Where a thin wafer blade is fastened to its arm, a block on top must spread the clamping force. Positions are from the stud's axis, on the blade's top face.

1. Blade root: aluminium, 3.5 mm thick, 56 × 33 mm, centred at (3, 2.5). It has M3 threads at (−20, 13.5) and (26, 13.5).
2. A stud with a 10 mm shank and a 25 mm head, 3 mm thick, passes through at (0, 0). Under its head lies a disc spring, 20 mm outside and 0.95 high when fitted, that pushes down with 690 N.
3. The stud locates the blade, and must not locate the block.
4. An M4 button-head screw passes through at (20, 0) into the arm.
5. Jack screws support the blade from below at (−8, ±9) and (27, 0).
6. Vacuum. Sixty a year.

The spring's 690 N comes down between three jack points, and a 3.5 mm blade alone would have to bridge them. A 5 mm block of the same aluminium, screwed on top, makes the root 8.5 mm thick. It is milled from flat bar in two set-ups and follows the root's 56 × 33 mm outline.

A recess of 25.6 mm, 2 mm deep, takes the spring and about 1 mm of the stud's head, which keeps the joint low. It leaves 3 mm of metal under the spring. The hole for the shank is 10.6 mm: with 0.3 mm free all round, only the blade's own hole locates.

The M4 screw's hole is 4.5 mm and its head clears the recess by 3.4 mm. Two 3.4 mm holes take the M3 screws into the blade. The short sides have a 1.5 mm bevel on top.

CAD program (CadQuery, mm):

```python
"""Wrist block."""

import cadquery as cq

EDGE = 0.3  # broken edge
CLEAR = {2.5: 2.7, 3: 3.4, 4: 4.5, 5: 5.5, 6: 6.6}
BLOCK_W, BLOCK_L, BLOCK_T, BLOCK_CORNER, BLOCK_BEVEL = 56, 33, 5, 3, 1.5
BLOCK_AT = (3, 2.5)
STUD_HEAD_D = 25
STUD_SUNK = 2
STUD_D = 10
LOCK_AT = (20, 0)
BLADE_SCREWS = [(BLOCK_AT[0] + x, 13.5) for x in (-23, 23)]
STUD_PLAY = 0.6  # round the stud in the block, so that only the blade's hole locates

bevels = (
    cq.Workplane("XZ")
    .pushPoints([(BLOCK_AT[0] + side * BLOCK_W / 2, BLOCK_T) for side in (1, -1)])
    .polygon(4, 2 * BLOCK_BEVEL)
    .extrude(BLOCK_L, both=True)
)

block = (
    cq.Workplane("XY", origin=(*BLOCK_AT, 0))
    .box(BLOCK_W, BLOCK_L, BLOCK_T, centered=(True, True, False))
    .edges("|Z")
    .fillet(BLOCK_CORNER)
    .faces(">Z")
    .edges()
    .chamfer(EDGE)
    .cut(bevels)
    .copyWorkplane(cq.Workplane("XY", origin=(0, 0, BLOCK_T)))
    .pushPoints([(0, 0)])
    .cboreHole(STUD_D + STUD_PLAY, STUD_HEAD_D + STUD_PLAY, STUD_SUNK)
    .pushPoints([LOCK_AT])
    .hole(CLEAR[4])
    .pushPoints(BLADE_SCREWS)
    .hole(CLEAR[3])
)

result = block
```
